Two small linear actuators raise the wet tools of a cleaning robot, and each is pinned at both ends in the same fork, which makes 6,000 a year. The fork stands on a flat steel plate with two M4 threads, 34 mm apart.

It holds a 6 mm pin parallel to the plate and at right angles to the line of the threads. On that pin goes either the actuator's fixed eye, 21.6 mm wide, or its rod, 20 mm in diameter. The rod's end is slotted: it can drop until it reaches 18.5 mm past the pin toward the plate. From the other side the actuator's 28 mm case comes within 9 mm of the pin's centre. The pull is 300 N at most, which is the actuator's rating.

The two travel limits set the height of this fork. The rod's end needs 18.5 mm below the pin, and the base is 2 mm thick, so I put the pin 22 mm above the plate. That leaves 1.5 mm. On the other side the cheeks end 8 mm past the pin, 1 mm short of the case.

The fork is a U, laser-cut and folded from 2 mm stainless, which needs no coating in the wet. Its cheeks are 22 mm apart inside, 0.2 mm clear of the eye on each side and 1 mm clear of the rod. It is 46 mm long, so that both M4 screws sit beside the rod and clear of its end.

Strength is no issue. On two cheeks the pin presses with 300 / (2 × 2 × 6) = 12.5 MPa. The 6.2 mm pin holes are cut flat with the blank, and two bends bring them into line.

The part in build123d (millimetres):

```python
"""Clevis."""

from build123d import *

SIDES = (1, -1)
UP = (0, 0, 1)
LEFT = (1, 0, 0)
BACK = (0, 1, 0)
ON_FLOOR = (Align.CENTER, Align.CENTER, Align.MIN)
CLEARANCE = {3: 3.4, 4: 4.5, 5: 5.5, 6: 6.6}  # ISO 273 medium


def facing(point, way, across=None):
    """A place whose z points that way."""
    return Location(Plane(origin=point, x_dir=across or (BACK if abs(Vector(way).normalized().X) > 0.95 else LEFT if abs(Vector(way).X) < 1e-9 else None), z_dir=way))


def holes(places, d, depth):
    """Cuts holes into the piece that is being built, along -z of each place."""
    with Locations(*places):
        Cylinder(d / 2, depth, align=(Align.CENTER, Align.CENTER, Align.MAX), mode=Mode.SUBTRACT)


PLATE = 3
SHEET = 2
CLEVIS_PIN, CLEVIS_EDGE, CLEVIS_GAP, CLEVIS_HOLES = 22, 8, 22, 34  # pin above the base's underside, and edge above the pin


def pair(centre, pitch):
    return [centre * Pos(s * pitch / 2, 0, 0) for s in SIDES]


def flange(root, out, up, width, height, t=PLATE):
    """A bend and the flange after it. root: the middle of the plate's edge, on the face toward which it bends; height counts from that face."""
    plane = Plane(origin=root, x_dir=out, z_dir=Vector(out).cross(Vector(up)))
    with BuildPart() as bent:
        with BuildSketch(plane):
            with Locations((0, t)):
                Circle(2 * t)
                Circle(t, mode=Mode.SUBTRACT)
                Rectangle(2 * t, 2 * t, align=(Align.MIN, Align.MAX), mode=Mode.INTERSECT)
            if height > t:
                with Locations((t, t)):
                    Rectangle(t, height - t, align=(Align.MIN, Align.MIN))
        extrude(amount=width / 2, both=True)
    return bent.part


with BuildPart() as fork:
    Box(CLEVIS_HOLES + 12, CLEVIS_GAP - 2 * SHEET, SHEET, align=ON_FLOOR)
    for s in SIDES:
        add(flange((0, s * (CLEVIS_GAP / 2 - SHEET), SHEET), (0, s, 0), UP, CLEVIS_HOLES + 12, CLEVIS_PIN + CLEVIS_EDGE - SHEET, SHEET))
    holes([facing((0, CLEVIS_GAP, CLEVIS_PIN), BACK)], 6.2, 2 * CLEVIS_GAP)
    holes(pair(Pos(0, 0, SHEET), CLEVIS_HOLES), CLEARANCE[4], SHEET)

result = fork.part
```
